Each of a drone's three battery packs rests on a soft pad on a flat deck. One pad design must serve all three places. Origin at the pad's centre, x along the pack.

- The pack is 50 mm wide and 140 mm long, and presses with up to 45 N. It must not slide or touch metal.
- Deck screws have heads 5.7 mm across and 1.65 mm high. The nearest are at x = ±52.5, y = 30.5 or -30.5.
- The deck has windows of 25 x 22 mm at x = ±32.5, which should stay open.
- It also has 4.5 mm key holes, at (±15.25, ±15.25) in the middle place. In the outer places they are at x = ±15, 18 mm from the centre line on one side. All stay usable.
- Dust, damp, -10 to 40 °C. 300 a year.

EPDM grips the pack and stands weather and cold. The pad is a flat outline, so it is laser-cut from 3 mm self-adhesive sheet. At that thickness the pack rides 1.35 mm above the screw heads. Under 45 N the pressure is only about 0.01 MPa, so the rubber hardly gives.

The nearest heads begin 27.65 mm from the centre line. A width of 52 mm stays 1.65 mm clear of them and still carries the whole width of the pack.

The windows are 27 x 24 mm, 1 mm larger all round than the deck's, so a pad stuck slightly askew doesn't overhang the opening. Four slots of 8.5 x 5 mm, centred at (±15.25, ±17), cover both patterns of key holes. One pad therefore fits all three places, either way round.

The part in FreeCAD (millimetres):

```python
"""Battery pad."""

import FreeCAD as App
import Part
from FreeCAD import Vector

PAD_SIZE = (120, 52)
PAD_T = 3
PAD_CORNER = 6
PAD_WINDOW = (27, 24)
WINDOW_X = 32.5
WINDOW_CORNER = 2.5
PAD_SLOT, PAD_SLOT_Y = (8.5, 5), 17
STACK_HOLES = 30.5


def rounded_plate(length, width, radius, x=0):
    plate = Part.makeBox(length, width, PAD_T, Vector(x - length / 2, -width / 2, 0))
    corners = [e for e in plate.Edges if e.BoundBox.ZLength > PAD_T / 2]
    return plate.makeFillet(radius, corners)


def slot(x, y):
    r = PAD_SLOT[1] / 2
    h = PAD_SLOT[0] / 2 - r
    p1, p2 = Vector(x + r, y - h, 0), Vector(x + r, y + h, 0)
    p3, p4 = Vector(x - r, y + h, 0), Vector(x - r, y - h, 0)
    wire = Part.Wire([
        Part.LineSegment(p1, p2).toShape(),
        Part.Arc(p2, Vector(x, y + h + r, 0), p3).toShape(),
        Part.LineSegment(p3, p4).toShape(),
        Part.Arc(p4, Vector(x, y - h - r, 0), p1).toShape(),
    ])
    return Part.Face(wire).extrude(Vector(0, 0, PAD_T))


pad = rounded_plate(*PAD_SIZE, PAD_CORNER)
for side in (-1, 1):
    pad = pad.cut(rounded_plate(*PAD_WINDOW, WINDOW_CORNER, side * WINDOW_X))
    for y in (-PAD_SLOT_Y, PAD_SLOT_Y):
        pad = pad.cut(slot(side * STACK_HOLES / 2, y))

result = pad
Part.show(result)
```
